The dry middle of a towed survey vehicle needs a round housing for its electronics, to work at 50 m in sea water: 0.5 MPa from outside, and about 10.7 kN pushing the ends together. It spans 556 mm between the shoulders of two end caps, and lies flush with their 165.1 mm outside diameter. Measured from either end face, each cap enters 36 mm. It has a land of 159.7 mm diameter for the first 10.5 mm, with six M4 threads at 8 mm, every 60 degrees from the top. Beyond the land is a 159.1 mm spigot with O-rings of 2.5 mm cord in 155.2 mm grooves, which begin at 14 and 20.5 mm. Support rings of 157.4 mm slide along the inside. A cradle bears on the underside over the 29 mm at the aft end, so nothing may stand proud there. One screw at each end also bonds the housing to its cap, for the hull's earth. One is needed a year.

Buckling sets the wall, not stress. I take precision-drawn 6061-T6 tube with a 3 mm wall, sawn to length, its ends milled square, and anodised. Anodising insulates, so the sink of one screw at each end is then scraped bare for the earth bond. The raw bore of 159.1 mm isn't true enough for O-rings, so 38 mm at each end is honed to 159.3 mm, which squeezes the cord about 16%.

The O-rings have to pass the screw holes on their way in. On their grooves they measure about 160.1 mm, so the first 11 mm is relieved to 159.9 mm, where they barely touch. A slope 1.2 mm long then leads them into the seat, and the mouth is flared to 160.1 mm. The relief leaves 2.6 mm of wall, at 0.5 x 82.55 / 2.6 = 16 MPa.

The screws are countersunk, to clear the cradle. Their sinks are 2.35 mm deep and leave a land of 0.25 mm. That is thin, but the caps' shoulders take the pressure load.

CAD program (build123d, mm):

```python
"""Pressure tube."""

import math
from build123d import *

HULL_D = 165.1
HULL_WALL, TUBE_WALL = 3.175, 3  # the first only sets how deep the screw holes are cut; the second is this tube's wall, precision drawn with its bore within 0.2
HULL_R = HULL_D / 2
TUBE_INNER_R = HULL_R - TUBE_WALL
BORE_R = 79.65
RELIEF_R = 79.95
TUBE_L = 556
SEAL_SPIGOT_L = 36
SEAT_EXTRA, SEAT_RAMP = 2, 15  # a seat is this much deeper than its spigot, and runs out into the bore at this angle
RELIEF_L, LEAD_L = 11, 1.2  # the O-rings barely touch as they pass the screw holes, then meet a 14 degree lead-in
FLARE, FLARE_L = 0.1, 1  # the mouth opens to the O-rings' own size; its edge and those of the screw holes are rounded and polished by hand
EDGE = 0.5
SCREW_INSET = 8
SCREW_ANGLES = [0, 60, 120, 180, 240, 300]  # from the top toward port
CLEAR = {3: 3.4, 4: 4.5, 5: 5.5, 6: 6.6}
SINK_D = 9.2
DOWN = (Align.CENTER, Align.CENTER, Align.MAX)


def section(points, plane=Plane.XY):
    with BuildSketch(plane) as sketch:
        Polygon(*points, align=None)
    return sketch.sketch


def frame(origin, z, x=None):
    return Location(Plane(origin, z_dir=z) if x is None else Plane(origin, x_dir=x, z_dir=z))


def radial(x, angle, r=HULL_R):
    """A place on the hull's skin, z pointing outward."""
    out = Vector(0, math.sin(math.radians(angle)), math.cos(math.radians(angle)))
    return frame(Vector(x, 0, 0) + out * r, out, (1, 0, 0))


def drilled(d, depth, lead=0.0):
    """A hole down from each current place, begun lead above it."""
    with Locations((0, 0, lead)):
        Cylinder(d / 2, depth + lead, align=DOWN, mode=Mode.SUBTRACT)


def countersunk(d, sink, depth):
    drilled(d, depth)
    with Locations((0, 0, EDGE)):
        Cone(d / 2, sink / 2 + EDGE, (sink - d) / 2 + EDGE, align=DOWN, mode=Mode.SUBTRACT)


def seat_outline(inner, seat, entry):
    """One end's bore, from the mouth inward."""
    r = entry[-1][1]
    return [*entry, (seat, r), (seat + (r - inner) / math.tan(math.radians(SEAT_RAMP)), inner)]


SEAL_SEAT = seat_outline(TUBE_INNER_R, SEAL_SPIGOT_L + SEAT_EXTRA, [(0, RELIEF_R + FLARE), (FLARE_L, RELIEF_R), (RELIEF_L, RELIEF_R), (RELIEF_L + LEAD_L, BORE_R)])


def tube_outline(length, seat):
    end = [*seat[::-1], (0, HULL_R)]
    return end + [(length - x, r) for x, r in reversed(end)]


def shell_screws(length, aft=SCREW_ANGLES):
    return [radial(SCREW_INSET, a) for a in aft] + [radial(length - SCREW_INSET, a) for a in SCREW_ANGLES]


with BuildPart() as tube:
    revolve(section(tube_outline(TUBE_L, SEAL_SEAT)), Axis.X)
    with Locations(*shell_screws(TUBE_L)):
        countersunk(CLEAR[4], SINK_D, 2 * HULL_WALL)

result = tube.part
```
